Two legs under the high end of a conveyor need a common base with a levelling screw at each side.

Datum: the middle of the base's top face.
- The legs are 50 mm square, centred 235 mm to either side, and stand on the top face, welded to it.
- The levelling screws are M16 rods, 312 mm to either side. The top face stands 306 mm above their lower ends, and they rise beside the legs; each is locked by a nut, 24 mm across flats, on the top face.
- Each screw brings 1.5 kN up from the floor.
- A clip for the supply cord is held by one M5 × 12 bolt on the rear face, 220 mm to the left and 12.5 mm down. It takes a tug on the cord.
- People walk past the ends. Coolant drips on it.
- One a machine, 200 a year.

Solid flat bar, 50 × 25 mm in S235, is as wide as the legs and thick enough to be tapped, so it needs no welded-on nuts. It is sawn to 674 mm, which leaves 25 mm from each screw's axis to the end, or 17 mm of steel outside its thread.

The M16 threads go right through: 25 mm of engagement, about one and a half diameters, steadies the long rods. Each rod stands 52 mm outside the leg's face, far enough for a spanner on the lock nut. The bending there is small: 1,500 × 52 / 5,208 mm³ = 15 MPa.

For the clip there is a blind M5 hole in the rear face, at half the bar's thickness, with 12 mm of thread and drilled 17 mm deep. The edges of both sawn ends are broken by 0.4 mm, since shins and hands meet them.

CAD program (CadQuery, mm):

```python
"""Foot bar."""

import math
import cadquery as cq

SHEET_BREAK = 0.4  # ground on the open cut edges of pieces that are too large to tumble
TAP_M5 = 5
STUD_THREAD_L = 12
STUD_DRILL_L = 17
JACK_D = 16
SUPPORT_X = 235
TUBE = 50
FOOT_BAR_L = 674
FOOT_BAR_T = 25
SUPPORT_JACK_X = 312
CLIP_ARM = 15
CLIP_SCREW_AT = (CLIP_ARM - SUPPORT_X, TUBE / 2, -FOOT_BAR_T / 2)
TAP_DRILL, DRILL_POINT = {4: 3.3, 5: 4.2, 6: 5, 8: 6.8, 10: 8.5, 12: 10.2, 16: 14}, 118


def blind_thread(d, thread_l, drill_l):
    """The room of a tapped blind hole that runs down from the origin."""
    core = TAP_DRILL[d] / 2
    tip = drill_l + core / math.tan(math.radians(DRILL_POINT / 2))
    return (
        cq.Workplane("XZ")
        .polyline([(0, 0), (d / 2, 0), (d / 2, -thread_l), (core, -thread_l), (core, -drill_l), (0, -tip)])
        .close()
        .revolve(360, (0, 0, 0), (0, 1, 0))
    )


def foot_bar_blank():
    clip_thread = blind_thread(TAP_M5, STUD_THREAD_L, STUD_DRILL_L).rotate((0, 0, 0), (1, 0, 0), -90)
    return (
        cq.Workplane("XY")
        .box(FOOT_BAR_L, TUBE, FOOT_BAR_T)
        .translate((0, 0, -FOOT_BAR_T / 2))
        .faces(">Z")
        .workplane(origin=(0, 0, 0))
        .rarray(2 * SUPPORT_JACK_X, 1, 2, 1)
        .hole(JACK_D)  # M16
        .cut(clip_thread.translate(CLIP_SCREW_AT))  # for the supply cord's clip
    )


result = foot_bar_blank().faces("|X").edges().chamfer(SHEET_BREAK)  # the edges of the sawn ends
```
